- Job: cover the lead openings on top of a servomotor and hold its power receptacle, facing the rear.
- Datum: middle of the base, x to the rear, z up.
- Below: a flat strip 73 wide with M4 threads, 12 deep, at x = -7 and x = 18, both at y = ±32. A gasket lies in a recess in the strip, and metal touches metal round the screws.
- Openings to enclose: a lead bush 44 x 18 at x = -21, and a window 30 x 22 at x = 18.
- Receptacle: its spigot, 51.05 across and 28 long, is pressed in along x. Its collar, 58 across, stands against a face at x = 70, with the axis at z = 41.
- Inside, spare leads bow up to z = 63 near the front.
- The plug's nut is tightened on the receptacle, and its cable hangs from it.
- Room: 90 mm above the strip.
- IP65, coolant, earthed through its base. 3,000 a year.

Thin walls, a sideways barrel and 3,000 a year point to die casting, here in A380. The box is cored from below and a slide forms the barrel. Walls are 3.5 mm at the base, with 1° of draft outside and 1.5° inside.

The box is 72 square and 70 high, which clears the bowed leads at the front. Behind them the shoulders fall to 22 mm, since only the receptacle needs height there. A hood 58 wide turns from square to round and runs into the 57.5 barrel.

The barrel is bored to 51, 29 deep, so the spigot stops on its collar and not on the floor. A 1 mm chamfer leads it in.

Four columns, 12 across, carry the screws down to the base. Their heads sit in side notches at 49 and 29 mm, so 60 and 40 mm screws reach about 10 mm into the threads. The open base lets the contacts be wired in sight.

The part in build123d (millimetres):

```python
"""Connector housing."""

import math
from build123d import *

CLEAR = {3: 3.4, 4: 4.5, 5: 5.5, 6: 6.6, 8: 9}
DIE_DRAFT = 1
DIE_STOCK = 0.8
BOX_W = 72
BOX_H = 70
BOX_WALL, BOX_R = 3.5, 2
SLOPE_FROM, SLOPE_FOOT = -26, 22  # the shoulders fall from the top to this height at the rear
HOOD_W = 58
BARREL_Z = BOX_H - HOOD_W / 2
BARREL_D, BARREL_END, BARREL_LEAD = 57.5, 70, 1
BOX_SCREW_Y = 32
BOX_SCREWS = [(-7, 49, 60), (18, 29, 40)]  # x, height of the seat, screw length
BOX_NOTCH_D = 8
BOX_COLUMN_D = 12
BOX_HOLE_D, BOX_HOLE_L = 5.6, 16
SHELL_SPIGOT_D = 51
SHELL_SPIGOT_L = 28
UP = (Align.CENTER, Align.CENTER, Align.MIN)
BARREL = Location((0, 0, BARREL_Z), (0, 90, 0))


def tan(degrees):
    return math.tan(math.radians(degrees))


def turned(*outline):
    """A body of revolution about z. Each corner is (diameter, z) or (diameter, z, fillet radius)."""
    with BuildPart() as body:
        with BuildSketch(Plane.XZ) as half:
            Polygon(*[(corner[0] / 2, corner[1]) for corner in outline], align=None)
            for d, z, *radius in outline:
                if radius:
                    fillet(half.vertices().sort_by_distance((d / 2, z))[0], radius[0])
        revolve(axis=Axis.Z)
    return body.part


def hood_section(x, radius, inset, foot):
    """Across the hood at x: leaning sides, a flat top and two corners of that radius; inset gives the room inside."""
    with BuildSketch(Plane.YZ.offset(x)) as section:
        half = [(HOOD_W / 2 - inset + (BARREL_Z - z) * tan(DIE_DRAFT), z) for z in (foot, BOX_H - inset)]
        Polygon(*half, *[(-y, z) for y, z in reversed(half)], align=None)
        fillet(section.vertices().group_by(Axis.Y)[-1], radius)
    return section.sketch


def box_body(inset):
    """Drafted block with falling shoulders, and the hood that turns from square to round; inset gives the room inside."""
    rear, slope = BOX_W / 2 - inset, math.atan2(BOX_H - SLOPE_FOOT, BOX_W / 2 - SLOPE_FROM)
    with BuildPart() as body:
        with BuildSketch():
            RectangleRounded(BOX_W - 2 * inset, BOX_W - 2 * inset, BOX_R + 1)
        extrude(amount=BOX_H - inset, taper=DIE_DRAFT * (1.5 if inset else 1))
        fillet(body.edges().group_by(Axis.Z)[-1], BOX_R / 2)
        shoulder = Plane((SLOPE_FROM, 0, BOX_H), z_dir=(math.sin(slope), 0, math.cos(slope))).offset(-inset)
        split(bisect_by=shoulder, keep=Keep.BOTTOM)
        front = SLOPE_FROM - inset * math.tan(slope / 2)
        loft([hood_section(front, BOX_R, inset, SLOPE_FOOT / 2), hood_section(BOX_W / 2, HOOD_W / 2 - inset - 0.5, inset, SLOPE_FOOT / 2)], ruled=True)
        lean = tan(DIE_DRAFT * (1.5 if inset else 1))
        split(bisect_by=Plane((rear, 0, 0), z_dir=(1, 0, lean)), keep=Keep.BOTTOM)
    return body.part


def box_room():
    """The room inside, which leaves a column round each screw."""
    with BuildPart() as room:
        add(box_body(BOX_WALL))
        for x, _, _ in BOX_SCREWS:
            with Locations((x, BOX_SCREW_Y), (x, -BOX_SCREW_Y)):
                Cone(BOX_COLUMN_D / 2, BOX_COLUMN_D / 2 + BOX_H * tan(DIE_DRAFT), BOX_H, align=UP, mode=Mode.SUBTRACT)
    return room.part


def barrel_core():
    """The barrel's bore as cast."""
    start, d = BOX_W / 2 - 2 * BOX_WALL, SHELL_SPIGOT_D - DIE_STOCK
    with BuildPart() as core:
        with Locations(BARREL):
            add(turned((0, start), (d - tan(DIE_DRAFT) * (BARREL_END - start), start), (d, BARREL_END), (0, BARREL_END)))
    return core.part


def screw_core():
    """The cored lead of a screw hole; the rest is drilled."""
    return turned((0, 0), (BOX_HOLE_D, 0), (CLEAR[4] + 0.1, BOX_HOLE_L), (0, BOX_HOLE_L + 1))


def box_casting():
    """The connector housing as it leaves the die, less the stock on its base and barrel end."""
    start = BOX_W / 2 - BOX_WALL
    with BuildPart() as casting:
        add(box_body(0))
        with Locations(BARREL):
            add(turned((0, start), (BARREL_D, start), (BARREL_D - tan(DIE_DRAFT) * (BARREL_END - start), BARREL_END), (0, BARREL_END)))
        add(box_room(), mode=Mode.SUBTRACT)
        add(barrel_core(), mode=Mode.SUBTRACT)
        for x, seat, _ in BOX_SCREWS:
            with Locations((x, BOX_SCREW_Y), (x, -BOX_SCREW_Y)):
                add(screw_core(), mode=Mode.SUBTRACT)
            with BuildSketch(Plane.XY.offset(seat)):  # notches for the screw heads, open to the sides
                with Locations((x, BOX_SCREW_Y + BOX_NOTCH_D / 2), (x, -BOX_SCREW_Y - BOX_NOTCH_D / 2)):
                    SlotOverall(2 * BOX_NOTCH_D, BOX_NOTCH_D, rotation=90)
            extrude(amount=BOX_H - seat, taper=-DIE_DRAFT, mode=Mode.SUBTRACT)
    return casting.part


floor = BARREL_END - SHELL_SPIGOT_L - 1
with BuildPart() as housing:
    add(box_casting())
    with Locations(BARREL):
        add(turned((0, floor), (SHELL_SPIGOT_D, floor), (SHELL_SPIGOT_D, BARREL_END - BARREL_LEAD), (SHELL_SPIGOT_D + 2 * BARREL_LEAD, BARREL_END), (0, BARREL_END)), mode=Mode.SUBTRACT)
    with Locations(*[(x, side * BOX_SCREW_Y, seat) for x, seat, _ in BOX_SCREWS for side in (1, -1)]):
        Hole(CLEAR[4] / 2, depth=BOX_H)

result = housing.part
```
